A control box of about 80 kg hangs inside a switchgear cabinet on two level supports, one 780 mm above the other, and each must span the 1233.25 mm between the inner faces of two sheet walls. From the left wall, M10 bolts come in from the front at 242.25 and 1052.25 mm and screw into 30 mm round bosses behind the support. With the box's door open, two thirds of the load hang on the left bolts and its centre lies about 220 mm in front of the supports, so either may have to take the whole 800 N, and the upper one is also pulled forward with 800 x 220 / 780 = 226 N; 240 are made a year, for outdoor cabinets.

The load acts in two directions, downward and forward, so I use a channel: a 60 mm web facing the box and two 30 mm flanges pointing to the rear. It is laser-cut and folded from 2.75 mm galvanised sheet, and its ends are welded to the walls.

With 533 N at the left bolt and 267 N at the right, the largest moment is 468 N x 242 mm = 113 N m. The section modulus is about 5400 mm³, which gives 21 MPa. The flanges matter most for the forward pull. A flat strip of the same sheet would see 132 N x 242 mm = 32 N m on only 62 mm³ beside a bolt hole, over 500 MPa, and would bend.

Two 11 mm holes at mid-height pass the M10 bolts. The bosses behind them carry the thread, as 2.75 mm of sheet holds less than two turns of M10.

The model, in FreeCAD:

```python
"""Box rail."""

import FreeCAD as App
import Part
from FreeCAD import Vector

SHEET = 2.75  # 12-gauge galvanised
BEND_R = 3
POST_W = 58
MID_X = 1265  # centre post
STIFFENER = (1600, 60, 30)  # length, width, depth
BOX_AT = (270, 130, 350)
BOX_W = 760
BOX_H = 900
BOX_RAIL_ZS = (60, BOX_H - 60)
BOX_BOLTS = [(x, z) for z in BOX_RAIL_ZS for x in (-25, BOX_W + 25)]  # beside the box, in reach from the front


def rounded_block(length, depth, height, r, at):
    """A block with the two long edges on its low-y side rounded."""
    block = Part.makeBox(length, depth, height, at)
    edges = [
        e for e in block.Edges
        if abs(e.CenterOfMass.y - at.y) < 1e-4
        and abs(e.CenterOfMass.x - at.x - length / 2) < 1e-4
    ]
    return block.makeFillet(r, edges)


def make_channel(length, height, flange):
    """A web on y = 0 with its upper and lower edges folded to the rear, toward +y."""
    outer = rounded_block(length, flange, height, BEND_R + SHEET, Vector(0, 0, 0))
    inner = rounded_block(length, flange - SHEET, height - 2 * SHEET, BEND_R, Vector(0, SHEET, SHEET))
    return outer.cut(inner)


rail = make_channel(MID_X - POST_W / 2 - SHEET, *STIFFENER[1:])
holes = [
    Part.makeCylinder(11 / 2, SHEET, Vector(BOX_AT[0] + x - SHEET, 0, STIFFENER[1] / 2), Vector(0, 1, 0))
    for x, _ in BOX_BOLTS[:2]
]
rail = rail.cut(holes)

result = rail
Part.show(result)
```
